- Separates a vacuum blower's motor from the wet air that its fan throws out, and brings the motor dry cooling air and its lead from outside.
- Datum: motor axis and the flat deck below.
- The motor is 56 mm across. The fan housing's flat underside is 44.5 mm above the deck and carries a soft ring, 68 × 56 × 3 mm.
- Cooling slots lie in the motor's side, 30 to 40 mm up. That air leaves through the deck under the motor.
- Wet air leaves through deck holes whose inner edges are 33.2 mm from the axis. The nearest are centred 40 degrees to each side of the lead.
- A cover, 55 mm in radius, surrounds everything. Its opening for lead and air is 24 mm high, 26.3 mm wide at the top and 26.9 mm at the deck.
- The lead is 6 mm thick.
- 4,000 wanted yearly.

The part only divides two air streams, so it is a thin ABS moulding with 2 mm walls, open at both ends and parted at its foot.

The sleeve is 65 mm across at the top and 66 mm at the foot, just inside the exhaust holes. It leaves at least 2.5 mm around the motor, a ring of about 460 mm². The tunnel is 22 mm wide and 21.8 mm high inside, and with the lead in it has about the same free area, so neither throttles the other.

The tunnel runs out 57 mm from the axis, 2 mm past the cover, so it draws air from outside the wet space. The deck forms its floor, which lets the core pull straight down and the lead be laid in from below. Outside it is 23.8 mm high, 26 mm wide at the roof and with its draft 26.6 mm at the deck. The cover's opening widens alike, which leaves 0.15 mm at each side. Above there is 0.2 mm: with the roof at the opening's full 24 mm, a tunnel moulded 0.1 mm too high would hold the cover off the deck.

The top stops 2 mm under the fan housing. The 3 mm ring is squeezed by a third there, which seals the sleeve and holds it down without screws.

CAD program (CadQuery, mm):

```python
"""Motor shroud."""

import math
import cadquery as cq

DECK_Z = 86
BLOWER_Z = (88.7, 160.5)
BLOWER_CABLE = -64


def tan(degrees):
    return math.tan(math.radians(degrees))


def block(x0, x1, y0, y1, root, tip, draft=0.7):
    """A block of these sizes at z = tip, which grows by its draft toward z = root."""
    growth = 2 * (tip - root) * tan(draft)
    return (
        cq.Workplane("XY", origin=((x0 + x1) / 2, (y0 + y1) / 2, root))
        .rect(x1 - x0 + growth, y1 - y0 + growth)
        .extrude(tip - root, taper=draft)
    )


def post(x, y, root, tip, d, draft=0.7):
    """A boss or core pin, d across at z = tip."""
    return (
        cq.Workplane("XY", origin=(x, y, root))
        .circle(d / 2 + (tip - root) * tan(draft))
        .extrude(tip - root, taper=draft)
    )


FAN_Z, TUNNEL_HALF, TUNNEL_Z = BLOWER_Z[1] - 30, 13, 109.8  # the tunnel's roof lies 0.2 under the top of the cover's opening


def shroud_form(wall=0.0):
    sleeve = post(0, 0, DECK_Z - bool(wall), FAN_Z - 2 + bool(wall), 65 - 2 * wall)
    tunnel = block(20, 57 + wall, wall - TUNNEL_HALF, TUNNEL_HALF - wall, DECK_Z - bool(wall), TUNNEL_Z - wall)
    return sleeve.union(tunnel.rotate((0, 0, 0), (0, 0, 1), BLOWER_CABLE))


def make_motor_shroud():
    """Keeps the wet exhaust off the blower's motor. Its tunnel brings the lead and dry cooling air from outside the cover. The deck lies at z = 86."""
    return shroud_form().cut(shroud_form(2))


result = make_motor_shroud()
```
